Each thumb stick of a toy remote comes up through a window in the case. This part carries the thumb's knob on the stick's lever and keeps the window closed. Heights are from the pivot, in mm.

- Lever: 4 across with two flats 3 apart, top at 11.5; the flats start below 7.
- Case: a spherical wall round the pivot, radius 15.1 inside and 17 outside. Its window is 19.8 square with corner radius 7.
- Movement: 25 degrees on either axis, or about 22 on both at once. No gap may open.
- Knob: rests at 19.7 and has a round socket of 4.0, 3 deep, for cement.
- The stick's mechanism fills a ball of radius 13.1 round the pivot, apart from the lever's surroundings. There its frame, 14 square, has a flat top at 4.2 with an opening 8.3 square for the lever.
- Loads come from a thumb. A child must not pull the stick apart.
- 200,000 a year.

A cover that stays close to a spherical wall while it tilts has to be a sphere about the same pivot. The dome's radius is 14.5 mm, 0.6 mm inside the case, and it is 1.2 mm thick, so it clears the mechanism.

It reaches 80 degrees down from its axis. The window's corners lie at 47 degrees. Tilted on both axes the stick leans about 31 degrees, and the raised rim is then at 49, so it still covers the corner.

Inside, a boss takes the lever in a socket with the same flats, 0.03 mm tight a side and 4.5 mm deep, with a cone to lead it in. The boss's lower edge has a 0.8 mm chamfer. Left square, 3.7 mm out at height 7, it would strike the mechanism's frame when the stick is tilted fully on both axes: it would come down to 4.1, which is 0.1 mm below the frame's top. A 0.5 mm chamfer would clear the frame by only 0.15 mm, which play in the stick's pivots could use up; this one clears it by 0.3 mm. Outside, a neck 5.7 mm across at its top passes the window and ends in a 3.9 mm spigot, which leaves 0.05 mm a side for cement. A 2 mm core runs up the neck to thin it.

ABS suits both the press fit and solvent cement. The mould parts at the rim, which stays hidden.

CAD program (build123d, mm):

```python
"""Stick dome. Drawn about the stick's pivot."""

import math
from build123d import *

DRAFT = 1
DOME_R, DOME_T, DOME_SPAN = 14.5, 1.2, 80
NECK_D, NECK_TOP, SPIGOT_D, SPIGOT_TOP, SOCKET_D = 5.7, 19.7, 4, 22.6, 7.4
GLUE_GAP = 0.05  # a side, for solvent cement
SOCKET_CHAMFER = 0.8  # keeps the boss off the stick module's frame when the stick is tilted on both axes
LEVER_D, LEVER_FLATS, LEVER_TOP, SOCKET_Z = 4, 3, 11.5, 7  # the stick module's lever


def polar(r, angle):
    return r * math.cos(math.radians(angle)), r * math.sin(math.radians(angle))


def turned(points, arc=360):
    """A solid of revolution about z from a polygon of (radius, z); a part of a turn lies evenly about +x."""
    with BuildPart() as body:
        with BuildSketch(Plane.XZ.rotated((0, 0, -arc / 2 if arc < 360 else 0))):
            Polygon(*points, align=None)
        revolve(axis=Axis.Z, revolution_arc=arc)
    return body.part


def post(d, z0, z1):
    """A round boss or core pin, d across at z1 and wider by the draft toward z0."""
    return turned([(0, z0), (d / 2 + abs(z1 - z0) * math.tan(math.radians(DRAFT)), z0), (d / 2, z1), (0, z1)])


def lever_section(grow=0):
    with BuildSketch() as section:
        Circle(LEVER_D / 2 + grow)
        Rectangle(LEVER_FLATS + 2 * grow, 2 * LEVER_D, mode=Mode.INTERSECT)
    return section.sketch


with BuildPart() as dome:
    Sphere(DOME_R)
    Sphere(DOME_R - DOME_T, mode=Mode.SUBTRACT)
    split(bisect_by=Plane.XY.offset(polar(DOME_R, DOME_SPAN)[0]))
    add(post(SOCKET_D, DOME_R - DOME_T + 0.1, SOCKET_Z))
    boss = SOCKET_D / 2
    add(turned([(boss - SOCKET_CHAMFER - 0.1, SOCKET_Z - 0.1), (boss + 0.2, SOCKET_Z - 0.1), (boss + 0.2, SOCKET_Z + SOCKET_CHAMFER + 0.2)]), mode=Mode.SUBTRACT)
    add(post(NECK_D, DOME_R - DOME_T, NECK_TOP))
    spigot = SPIGOT_D / 2 - GLUE_GAP
    add(turned([(0, NECK_TOP), (spigot, NECK_TOP), (spigot, SPIGOT_TOP - 0.4), (spigot - 0.3, SPIGOT_TOP), (0, SPIGOT_TOP)]))
    with BuildSketch(Plane.XY.offset(SOCKET_Z)):
        add(lever_section(-0.03))
    extrude(amount=LEVER_TOP - SOCKET_Z, mode=Mode.SUBTRACT)
    add(turned([(0, SOCKET_Z), (LEVER_D / 2 + 0.3, SOCKET_Z), (0, SOCKET_Z + LEVER_D / 2 + 0.3)]), mode=Mode.SUBTRACT)
    add(post(2, LEVER_TOP - 1, NECK_TOP), mode=Mode.SUBTRACT)

result = dome.part
```
